We need the low rail that closes the frame of a carton-stacking cell between two posts. The posts are 90 mm square T-slot profiles on a 45 mm grid, and their facing sides stand 990 mm apart.

Measure from the front post's face and from a line 150 mm above the floor.
- Outside, flush with the posts: joining plates with 9 mm holes at 22.5, 67.5, 922.5 and 967.5 mm along, each at 22.5 and 67.5 mm up. A guard panel is held at 495 mm along, 67.5 mm up.
- Inside: brackets for a sensor arm at 22.5 mm along, 22.5 and 67.5 mm up.
- On top: corner brackets with holes 22.5 and 67.5 mm from the post: one at the front post, 67.5 mm from the outside, and two at the rear post, 22.5 and 67.5 mm from the outside.

When the gantry stops hard it pulls up to 450 N along the rail. The hall is dry. We build 40 a year.

All the holes lie in lines 22.5 or 67.5 mm from an edge, on three faces. A 90 x 90 T-slot extrusion in 6063-T6 has a slot under every one of them, so the rail needs no drilling: it is sawn square to 990 mm and anodised. A 45 mm high bar would leave the second row of each plate without a hold.

The load doesn't set the size. The section has about 2,160 mm² of metal, so 450 N gives 0.2 MPa; the joints decide. Plates and brackets hold both ends from the sides, so the ends stay untapped.

Nuts slide in the slots, so the panel and the sensor arm can be set along the rail at assembly.

The model, in build123d:

```python
"""Front sill. x runs along it from the front post's face; y = z = 0 is the middle of its section, 45 above its underside."""

import math
from build123d import *

X = Vector(1, 0, 0)
GRID = 45
HALF = GRID / 2
LIP = 4.5
SLOT_DEPTH = 13.5
SLOT = [(7.5, 0), (5, 2.5), (5, LIP), (11, LIP), (11, 9.7), (7.2, SLOT_DEPTH)]  # half a slot with its V mouth: across, deep
EDGE = 1.5  # chamfer along a profile's corners
CORE = 6.8  # screw port, the core size of M8
CORNER_VOID = (2, 9)  # from the outer faces
SKIN = 2.5  # wall round the inner void
END_THREAD = 24
GRIP = 6  # plates, gussets, panels and lugs under an M8 x 16
WIDTH, DEPTH, TOP = 2475, 2295, 2080
POST = 2 * GRID
FOOT_H, FOOT_PLATE = 80, 20
POST_Z = FOOT_H + FOOT_PLATE
UNDER_BEAM = TOP - POST
LOW_Z = 150  # underside of the low rails
SIDE_POST_Y, REAR_POST_X = 1080, 1215  # front and left faces of the middle posts
LINTEL_Z = 1635
MAST_L = 2295
TOWER_H = 315
CAGE_POST = 220
LEG_X = (0, 495, 1260, 1890)
LEG_L = 630
PROFILES = {
    "Corner post": (2, 2, TOP - POST_Z, 1),
    "Middle post": (2, 2, UNDER_BEAM - POST_Z, 1),
    "Long beam": (2, 2, WIDTH - 2 * POST, 0),
    "Side beam": (2, 2, DEPTH - 2 * POST, 0),
    "Front sill": (2, 2, SIDE_POST_Y - POST, 0),
    "Side sill": (2, 2, DEPTH - SIDE_POST_Y - 2 * POST, 0),
    "Rear left sill": (2, 2, REAR_POST_X - POST, 0),
    "Rear right sill": (2, 2, WIDTH - REAR_POST_X - 2 * POST, 0),
    "Side brace": (2, 1, 1125, 2),
    "Rear brace": (2, 1, 1215, 2),
    "Knee brace": (2, 1, 405, 2),
    "Front tie": (1, 1, 1845, 2),
    "Lintel": (2, 1, DEPTH - SIDE_POST_Y - 2 * POST, 0),
    "Curtain post": (2, 1, LINTEL_Z - LOW_Z - POST, 0),
    "X chain tray": (2, 1, 1305, 0),
    "Bridge support": (2, 1, 2160, 0),
    "Y chain tray": (2, 1, 990, 0),
    "Deck beam": (2, 1, 405, 0),
    "Tower post": (2, 1, TOWER_H - GRID, 0),
    "Mast": (1, 2, MAST_L, 2),
    "Cage post": (1, 1, CAGE_POST, 1),
    "Gripper bar": (2, 1, 180, 0),
    "Scanner bar": (1, 1, 180, 2),
    "Conveyor leg": (2, 1, LEG_L, 2),
    "Conveyor rail": (1, 1, LEG_X[-1] + POST, 0),
    "Side guide": (1, 1, 2160, 0),
    "Guide upright": (1, 1, 200, 0),
    "Locator beam": (1, 2, 495, 1),
    "Stop beam": (1, 1, WIDTH - 2 * (POST + GRIP), 0),
    **{f"Bar {length}": (1, 1, length, 0) for length in (90, 135, 180, 225, 270, 405, 450, 495, 540, 675)},
}


def turned(points, quarters):
    c, s = round(math.cos(quarters * math.pi / 2)), round(math.sin(quarters * math.pi / 2))
    return [(c * a - s * b, s * a + c * b) for a, b in points]


def slot_points():
    return [(-u, d) for u, d in SLOT] + SLOT[::-1]


def profile_section(wide, high):
    """Outline, voids and screw ports of a T-slot profile."""
    w, h = wide * HALF, high * HALF
    outline = []
    for k, (count, half, far) in enumerate([(wide, w, h), (high, h, w)] * 2):
        slots = [(GRID * i + HALF - half + u, d - far) for i in range(count) for u, d in slot_points()]
        outline += turned([(EDGE - half, -far), *slots, (half - EDGE, -far)], k)
    near, far = CORNER_VOID
    voids = [[(a * (w - p), b * (h - q)) for p, q in ((near, near), (far, near), (far, far), (near, far))] for a in (-1, 1) for b in (-1, 1)]
    throat = [(9, -SKIN), (9, -10.7), (15.5, -17.2)]  # the inner void, between two slots
    if wide == high == 2:
        arm = [(-u, h + d) for u, d in throat[::-1]] + [(u, h + d) for u, d in throat] + [(15.5, 15.5)]
        voids.append([p for k in range(4) for p in turned(arm, -k)])
    elif wide != high:
        arm = [(-u, HALF + d) for u, d in throat[::-1]] + [(u, HALF + d) for u, d in throat]
        voids.append(turned(arm + turned(arm, 2), high - 1))
    return outline, voids, [(GRID * i + HALF - w, GRID * j + HALF - h) for i in range(wide) for j in range(high)]


def section_sketch(plane, outline, voids=(), ports=(), port_d=CORE):
    with BuildSketch(plane, mode=Mode.PRIVATE) as sketch:
        add(flat_face(outline))
        for void in voids:
            add(flat_face(void), mode=Mode.SUBTRACT)
        if ports:
            with Locations(*ports):
                Circle(port_d / 2, mode=Mode.SUBTRACT)
    return sketch.sketch


def flat_face(points):
    """A face on XY that looks up, whichever way its corners run."""
    area = sum(a[0] * b[1] - a[1] * b[0] for a, b in zip(points, points[1:] + points[:1]))
    return Face(Wire.make_polygon([(*p, 0) for p in (points if area > 0 else points[::-1])]))


def bore(d, depth, way, *points):
    """Flat-bottomed holes in the part being built, from points on its surface along way."""
    add([Solid.make_cylinder(d / 2, depth, Plane(p, z_dir=way)) for p in points], mode=Mode.SUBTRACT)


name = "Front sill"

wide, high, length, tapped = PROFILES[name]
outline, voids, ports = profile_section(wide, high)
with BuildPart() as bar:
    extrude(section_sketch(Plane.YZ, outline, voids, ports), amount=length)
    for x, way in ((0, X), (length, -X))[:tapped]:
        bore(8, END_THREAD, way, *[(x, *p) for p in ports])

result = bar.part
```
